This is the drive wheel of a light indoor robot, fixed straight to a hobby servo. Four a year.

Measured along the axle from the horn's outer face, outward positive:
- Horn: round, 20 mm across and 3 thick, with pilot holes for two 2.2 mm tapping screws on a 7 mm radius. An M3 x 10 cap screw in the middle goes into the servo's shaft, whose end lies 1.2 mm below the face.
- The servo's collar begins at -5 mm.
- Tyre: bought silicone, 60 mm outside, 8 wide, 50 bore, with a rib 1 mm high round the middle of its bore. The rib is 4 mm wide at its root and 1.6 at its crest.
- Load: up to 7.4 N on the tread and 0.24 N m in a stall, at up to 140 rpm.

The wheel must run true without adjustment, and no screw head may stand out beyond the tyre.

Running true depends on the hub, so a 1 mm deep skirt with a 20.4 mm bore centres it on the horn, and the screws only clamp and drive. The skirt stays 4 mm clear of the servo's collar.

The rim is 52 mm across, which stretches the tyre by 4%, and a groove takes the rib so that the tyre can't walk off. The hub leaves 3.4 mm under the centre screw and 2.4 mm under the horn screws. Their heads sink into counterbores, below the 8 mm face.

Five spokes, 6 mm wide and 4 thick, are flush with the outer face, each with a 2 mm slot. In a stall the hub's edge passes 0.24 / 0.01175 = 20 N, about 4 N a spoke. On 16 mm² that is 0.3 MPa in shear, but bending counts for more. The slot leaves two strips, each 2 mm wide, 4 thick and 9 long, held at both ends and loaded with 2 N: 2 × 4.5 / (4 × 2² / 6) = 3.4 MPa. PETG yields at about 45 MPa, so the spokes hold.

I print it in PETG with the outer face down, so the spokes lie on the bed, the horn's seat comes out on top, and only the counterbores need support.

The part in OpenSCAD (millimetres):

```openscad
// Wheel. Five slotted spokes; the hub pilots on the servo's horn at z = 0.

$fn = 96;
eps = 0.01;

FIT = 0.2;
LEAD_IN = 0.5;
M3_CLEAR = 3.4;
SMALL_CLEAR = 2.5;
HORN_D = 20;
HORN_SCREW_R = 7;
WHEEL_W = 8;
RIM_D = 52;
RIM_BORE = 46;
RIM_GROOVE = 1;
WHEEL_SPOKES = 5;
WHEEL_SPOKE_W = 6;
WHEEL_SPOKE_T = 4;
WHEEL_SLOT = [9, 2];
HUB_D = 23.5;
HUB_HOLE = 3;
HUB_WEB = 2.4;  // under the horn's screws
HUB_SEAT = 3.4;  // under the centre screw
HUB_PILOT = 1;

rim = RIM_D / 2;
middle = WHEEL_W / 2;
pilot = HORN_D / 2 + FIT;

module slot(length, width) {
    hull()
        for (side = [-1, 1])
            translate([side * (length - width) / 2, 0])
                circle(d = width);
}

module rim() {
    rotate_extrude()
        polygon([
            [RIM_BORE / 2, 0], [rim - LEAD_IN, 0], [rim, LEAD_IN],
            [rim, middle - 2], [rim - RIM_GROOVE, middle - 0.8],
            [rim - RIM_GROOVE, middle + 0.8], [rim, middle + 2],
            [rim, WHEEL_W - LEAD_IN], [rim - LEAD_IN, WHEEL_W], [RIM_BORE / 2, WHEEL_W]
        ]);
}

module spokes() {
    translate([0, 0, WHEEL_W - WHEEL_SPOKE_T])
        linear_extrude(WHEEL_SPOKE_T)
            for (i = [0 : WHEEL_SPOKES - 1])
                rotate(90 + i * 360 / WHEEL_SPOKES)
                    translate([(HUB_D + RIM_BORE) / 4, 0])
                        difference() {
                            square([(RIM_BORE - HUB_D) / 2 + 2, WHEEL_SPOKE_W], center = true);
                            slot(WHEEL_SLOT[0], WHEEL_SLOT[1]);
                        }
}

module hub() {
    rotate_extrude()
        polygon([
            [0, 0], [pilot, 0], [pilot, 0.3 - HUB_PILOT], [pilot + 0.3, -HUB_PILOT],
            [HUB_D / 2, -HUB_PILOT], [HUB_D / 2, WHEEL_W], [0, WHEEL_W]
        ]);
}

module hole(r) {
    translate([0, 0, -eps])
        cylinder(r = r, h = WHEEL_W + 2 * eps);
}

module counterbore_hole(r, head_r, seat) {
    hole(r);
    translate([0, 0, seat])
        cylinder(r = head_r, h = WHEEL_W - seat + eps);
}

difference() {
    union() {
        rim();
        spokes();
        hub();
    }
    counterbore_hole(M3_CLEAR / 2, 3.1, HUB_SEAT);
    for (angle = [0, 180])
        rotate(angle)
            translate([HORN_SCREW_R, 0, 0])
                counterbore_hole(SMALL_CLEAR / 2, 2.4, HUB_WEB);
    for (start = [60, 120], half = [0, 180])
        rotate(start + half)
            translate([HORN_SCREW_R, 0, 0])
                hole(HUB_HOLE / 2);
}
```
